Needed: 400 nuts a year to hold a small ball screw in its pair of support bearings. A ground shim between the two inner rings sets the preload: the nut draws the rings solid onto it, and the shim, not the balls, takes nearly all of the nut's force.
- Screw thread M4 x 0.5. Datum: the outer bearing's end face; the thread runs from 0.5 mm behind it to 4.8 mm in front.
- Inner ring 4 x 5.6 mm. The shield round it stands still and must not be touched.
- A coupling, 13 mm across, begins 5 mm from the datum and turns with the screw.
- Fixed posts leave a free radius of 8.7 mm about the axis.
- Tightened to 0.8 N m from the side. It must then stay put through reversals at 600 rpm, and still come off for repair without harming the thread.

With 5 mm between bearing and coupling, a nut and a counter-nut don't fit. One nut 4.7 mm thick does, with 0.3 mm to spare, and a set screw locks it. An M2.5 hole in one flat takes a brass-tipped screw, which grips the fine thread without marking it. The hole lies midway along the body, so 0.85 mm of metal is left on each side.

The nut is turned and tapped from 8 mm square bar in 303 stainless. The bar brings the spanner flats with it, and no milling is needed. Its corners are turned down to 10 mm across, well inside the posts.

A nose 5.6 mm across and 0.5 mm long matches the inner ring, so the nut presses on that alone and the shield stays free. The hole for the set screw is tapped in a jig.

The model, in build123d:

```python
"""Lock nut."""

from build123d import *

SMALL_EDGE = 0.2
JOURNAL_D = 4
SUPPORT_INNER = 5.6
LOCK_D = 10
LOCK_AF = 8
LOCK_T = 4.7
LOCK_NOSE = 0.5


class Turned(BasePartObject):
    """A profile of (radius, z) revolved about z."""

    def __init__(self, profile, mode=Mode.ADD):
        super().__init__(Solid.revolve(Face(Wire.make_polygon([(r, 0, z) for r, z in profile])), 360, Axis.Z), mode=mode)


LOCK_SCREW_AT = (LOCK_T + LOCK_NOSE) / 2

outside, nose, bore = LOCK_D / 2, SUPPORT_INNER / 2, JOURNAL_D / 2
with BuildPart() as nut:
    Turned([(bore, 0), (nose, 0), (nose, LOCK_NOSE), (outside - SMALL_EDGE, LOCK_NOSE), (outside, LOCK_NOSE + SMALL_EDGE),
            (outside, LOCK_T), (bore, LOCK_T)])
    Box(LOCK_AF, LOCK_AF, 2 * LOCK_T, mode=Mode.INTERSECT)
    with Locations(Location((0, LOCK_AF / 2, LOCK_SCREW_AT), (-90, 0, 0))):
        Hole(1.25, LOCK_AF / 2)                                 # M2.5

result = nut.part
```
